A linear actuator raises a patient lift by pushing on a 48 mm round cross tube in one of its scissor frames, and a pair of these lugs passes the push into that tube. With the tube's axis as datum, the actuator's pin lies 105 mm along the frame's arms and 8 mm above their centre line. The pin is 12 mm and the actuator's eye 26 mm wide.

The push comes back toward the tube at 30 to 33 degrees to the arms, and reaches 13.5 kN at the actuator's peak, shared by the two. Arms on both sides of the tube keep a reamer from reaching the pin once the frame is welded. We need 240 a year.

Each lug takes 6.75 kN at a slant, so it is a short cantilever on a round tube. I cut it from 8 mm S355 plate by laser. The root is 64 mm high with a half-round bite of 24 mm radius, so it sits round half the tube and has a long weld. The sides taper to an 18 mm radius about the pin.

The cross push is 6.75 × 0.55 = 3.7 kN, 81 mm from the front of the tube. The thrust along the plate is 6.75 × 0.84 = 5.7 kN, and it passes 6 mm above the middle of the section there, so it bends the plate the same way. Together that is 300 + 34 = 334 N m. On a section 58 mm high that gives about 75 MPa, and 87 with the thrust's own pressure.

No reamer reaches the hole in the frame, so it is finished in the loose plate at 12.2 mm. The pair is then welded on a jig pin with a spacer between, and the 0.2 mm lets the pin still pass if the weld pulls slightly.

The model, in CadQuery:

```python
"""Lift top lug."""

import math
import cadquery as cq

PIVOT_TUBE_D = 48
LIFT_TOP = (105, 8)
LUG_T = 8
LUG_R = 18
PIN_D = 12
LUG_HOLE = PIN_D + 0.2  # of lugs that no drill reaches in their frame: reamed loose, and welded in pairs on a jig pin


def lug(corners, eye, radius=LUG_R, pin=PIN_D, t=LUG_T):
    """Corners, anticlockwise, closed by two tangents to a round end about the eye."""
    touch = []
    for corner, turn in ((corners[-1], 1), (corners[0], -1)):
        dx, dy = corner[0] - eye[0], corner[1] - eye[1]
        angle = math.atan2(dy, dx) + turn * math.acos(radius / math.hypot(dx, dy))
        touch.append((eye[0] + radius * math.cos(angle), eye[1] + radius * math.sin(angle)))
    return (
        cq.Workplane("XZ")
        .polyline([*corners, touch[0]])
        .threePointArc((eye[0] + radius, eye[1]), touch[1])
        .close()
        .moveTo(*eye)
        .circle(pin / 2)
        .extrude(t / 2, both=True)
    )


r = PIVOT_TUBE_D / 2
pivot_tube = cq.Workplane("XZ").circle(r).extrude(LUG_T, both=True)

result = lug([(0, r + 8), (0, -r - 8)], LIFT_TOP, pin=LUG_HOLE).cut(pivot_tube)
```
